- Holds down the outer ring of the main bearing in a small rotary table, and carries fixed marks that the turning table's scale is read against.
- Heights are in mm above the housing's top face, on the table's axis.
- Bearing: 32 outside, top at 3.5. Outer ring 24.4 inside; inner ring 23.8 outside, turning.
- Housing: 50 wide, with M2.5 threads at radius 19.5, four at 45 degrees. Screw heads are 4.7 across and 1.4 high. Counterbored mounting holes come in to radius 24.2.
- Table: 45 across, underside at 5.0, on a turning hub of 23.5.
- Load: 74 N upward from the bearing.
- The bearing must be clamped without play whatever the tolerances.
- Indoors, oil mist. 1,500 a year.

A plain ring does this, so I turn it from 6061 tube and drill it. At 46 mm across it shows a narrow edge beyond the table for the marks and stays clear of the mounting holes.

To clamp at any tolerance it must touch the bearing before the housing. Its seat is 3.3 mm deep over a ring that stands 3.5 mm proud, which leaves a 0.2 mm gap below. A 6804 bearing may be 0.12 mm narrow, which leaves 0.08 mm for errors in the depths of the housing's seat and this one, so each must hold ±0.03 mm. The seat also centres it on the bearing. A 1 mm lip reaches in to 29 mm diameter, over the outer ring only and 2.75 mm clear of the turning hub.

The ring is 4.3 mm thick, so its top lies 0.5 mm under the table. Counterbores 1.8 mm deep sink the 1.4 mm heads and leave 2.5 mm beneath them. The load is only 74 / 4 = 19 N a screw. Four shallow grooves in the rim, 90 degrees apart, serve as index marks.

CAD program (build123d, mm):

```python
"""Bearing retainer. z = 0 is its underside, 0.2 above the housing's top face.

HEIGHT, UPPER_Z, UPPER_TOP and RETAINER_Z count from the housing's underside.
"""

from build123d import *

LEAD = 0.3  # lead-in at the seat's mouth, and chamfer on the top outer edge
NIP = 0.2  # the retainer stops this short of the housing, so that its screws clamp the bearing
HEIGHT = 34
UPPER_SEAT_D = 32.01
RELIEF_D = 29
UPPER_BEARING, UPPER_Z = (20, 32, 7, 23.8, 24.4), 30.5  # 6804, sealed; locates the table both ways
UPPER_TOP = UPPER_Z + UPPER_BEARING[2]
RETAINER_D, RETAINER_T, RETAINER_Z = 46, 4.3, HEIGHT + NIP
RETAINER_SCREW_R = 19.5
RETAINER_SCREW_COUNT = 4
RETAINER_SCREW_ANGLE = 45
RETAINER_HOLE_D, RETAINER_CBORE_D, RETAINER_CBORE_DEPTH = 2.9, 5, 1.8
INDEX_COUNT, INDEX_D, INDEX_DEPTH = 4, 1.587, 0.25
UP = (Align.CENTER, Align.CENTER, Align.MIN)

r, seat_r, seat_depth = RETAINER_D / 2, UPPER_SEAT_D / 2, UPPER_TOP - RETAINER_Z
with BuildPart() as retainer:
    with BuildSketch(Plane.XZ):
        Polygon((seat_r + LEAD, 0), (r, 0), (r, RETAINER_T - LEAD), (r - LEAD, RETAINER_T), (RELIEF_D / 2, RETAINER_T),
                (RELIEF_D / 2, seat_depth), (seat_r, seat_depth), (seat_r, LEAD), align=None)
    revolve(axis=Axis.Z)
    with Locations((0, 0, RETAINER_T)):
        with PolarLocations(RETAINER_SCREW_R, RETAINER_SCREW_COUNT, RETAINER_SCREW_ANGLE):
            CounterBoreHole(RETAINER_HOLE_D / 2, RETAINER_CBORE_D / 2, RETAINER_CBORE_DEPTH)
    with PolarLocations(r + INDEX_D / 2 - INDEX_DEPTH, INDEX_COUNT):  # the marks that the scale is read against
        Cylinder(INDEX_D / 2, RETAINER_T, align=UP, mode=Mode.SUBTRACT)

result = retainer.part
```
